- Joins the floor of a patient table's carriage to one of its upright sides. Two per table, 400 a year.
- Datum: the inner corner between floor and side, at mid-length.
- Floor: 20 mm steel plate, 525 mm long.
- Side: 20 mm steel bar, which carries a precision slide on its outer face. It must stay straight, so heat is not allowed near it.
- Load: 2.9 kN m in the plane of the side, from a patient at full reach.
- Room: a row of screw heads on the side begins 28 mm above the floor. They are 13 mm across, stand out 8 mm and lie 80 mm apart, the nearest 17.5 mm from mid-length.
- Dry, enclosed space.

Since heat would warp the slide's seat, the corner is screwed, and a square bar is the simplest piece that offers both faces. I saw it from bright 25 mm S355 bar, 525 mm long, as the floor is. It ends 3 mm below the screw heads. The heads of the four screws into the floor rise 10 mm above the bar, into that row, but they stand between its heads with 3 mm to spare along the bar.

Ten M10 screws hold it, four down into the floor and six into the side. They are spread toward the ends, where they resist the moment best. In the side, the outermost at ±240 mm take about 3.5 kN each across their axes, which friction under the clamped joint must carry. In the floor, those at ±205 mm take about 6 kN in tension.

The two rows of holes cross inside the bar, so they are staggered by at least 25 mm. That leaves 14 mm of steel between 11 mm holes. Zinc plating is enough in the enclosed carriage.

The part in build123d (millimetres):

```python
"""Cleat. x runs along the bar from its mid-length, and z points up. The datum corner isn't the origin: it lies at y = -230, z = 879."""

import math
from functools import cache
from typing import NamedTuple
from build123d import *

Y = Vector(0, 1, 0)
PEDESTAL_X = 1440
FLOOR = Location()  # default frame of a set of screws
TABLE = Pos(PEDESTAL_X, 0, 0)  # origin of the table's pieces: on the floor, under the pedestal's middle
BEAM = ((-708, 778), (-250, 250), (838, 928))
BEAM_BAR_T = 20
BEAM_FLOOR_X = (-240, 285)
BEAM_FLOOR_Z = (859, 879)
CLEAT = 25


class Screws(NamedTuple):
    """A set of like fasteners. Each place is on the face under the head, with z pointing out; grip is what they pass before their thread."""
    name: str
    kind: str
    d: float
    length: float
    grip: float
    places: list
    frame: Location = FLOOR
    height: float = 0
    socket: float = 0
    stroke: float = 0


CLEARANCE = {3: 3.4, 4: 4.5, 5: 5.5, 6: 6.6, 8: 9, 10: 11, 12: 13.5, 16: 18.5, 20: 22}
CAP_HEAD = {3: (5.5, 2.5), 4: (7, 3), 5: (8.5, 4), 6: (10, 5), 8: (13, 6), 10: (16, 8), 12: (18, 10)}  # head, key


def at(point, axis, x=None):
    return Plane(origin=point, z_dir=axis, x_dir=x).location


def middle(span):
    return (span[0] + span[1]) / 2


def size(span):
    return span[1] - span[0]


BEAM_INSIDE = BEAM[1][1] - BEAM_BAR_T
CLEAT_FLOOR_SCREWS = Screws("Cleat floor screw", "ISO4762", 10, 40, CLEAT,
                            [Pos(middle(BEAM_FLOOR_X) + x, s * (BEAM_INSIDE - CLEAT / 2), BEAM_FLOOR_Z[1] + CLEAT) for s in (-1, 1) for x in (-205, -80, 80, 205)], TABLE)
CLEAT_SIDE_SCREWS = Screws("Cleat side screw", "ISO4762", 10, 35, CLEAT, [at((middle(BEAM_FLOOR_X) + e * x, s * (BEAM_INSIDE - CLEAT), BEAM_FLOOR_Z[1] + CLEAT / 2), -Y * s)
                                                                         for s in (-1, 1) for e in (-1, 1) for x in (105, 170, 240)], TABLE)
CUT = Mode.SUBTRACT


def block(x, y, z, mode=Mode.ADD):
    with Locations((middle(x), middle(y), middle(z))):
        Box(abs(size(x)), abs(size(y)), abs(size(z)), mode=mode)


def outline(corners):
    """A face inside corners (u, v) or (u, v, radius)."""
    points, ends, edges = [Vector(*c[:2]) for c in corners], [], []
    for k, corner in enumerate(corners):
        here, radius = points[k], corner[2] if len(corner) > 2 else 0
        back, on = (points[k - 1] - here).normalized(), (points[(k + 1) % len(points)] - here).normalized()
        half = math.radians(back.get_angle(on)) / 2
        ends.append((here + back * (radius / math.tan(half)), here + on * (radius / math.tan(half))))
        if radius:
            edges.append(Edge.make_three_point_arc(ends[k][0], here + (back + on).normalized() * (radius / math.sin(half) - radius), ends[k][1]))
    edges += [Edge.make_line(ends[k - 1][1], ends[k][0]) for k in range(len(ends)) if (ends[k - 1][1] - ends[k][0]).length > 1e-6]
    face = Face(Wire.combine(edges, tol=1e-5)[0])
    return face if face.normal_at().Z > 0 else -face


@cache
def spun(*profile):
    """A solid of revolution about z through points (radius, z)."""
    with BuildPart() as part:
        revolve(Plane.XZ * outline(profile), Axis.Z)
    return part.part


def seen_from(place, screws, which=slice(None)):
    """The same screws, or some of them, in the coordinates of a piece that stands at place."""
    return screws._replace(places=[place.inverse() * p for p in screws.places[which]])


def clearance(*sets, counterbore=0):
    for s in sets:
        r, head = CLEARANCE[s.d] / 2, 1.12 * s.d
        if s.kind == "ISO10642":
            mouth = ((0, counterbore), (head + counterbore, counterbore), (r, r - head))
        elif counterbore:
            mouth = ((0, counterbore), (CAP_HEAD[s.d][0] / 2 + 0.5, counterbore), (CAP_HEAD[s.d][0] / 2 + 0.5, 0), (r, 0))
        else:
            mouth = ((0, 0.5), (r, 0.5))
        with Locations(*s.places):
            add(spun(*mouth, (r, -s.grip - 0.5), (0, -s.grip - 0.5)), mode=CUT)


home = Pos(middle(BEAM_FLOOR_X), 0)
with BuildPart() as part:
    block((-size(BEAM_FLOOR_X) / 2, size(BEAM_FLOOR_X) / 2), (-BEAM_INSIDE, CLEAT - BEAM_INSIDE), (BEAM_FLOOR_Z[1], BEAM_FLOOR_Z[1] + CLEAT))
    clearance(seen_from(home, CLEAT_FLOOR_SCREWS), seen_from(home, CLEAT_SIDE_SCREWS))

result = part.part
```
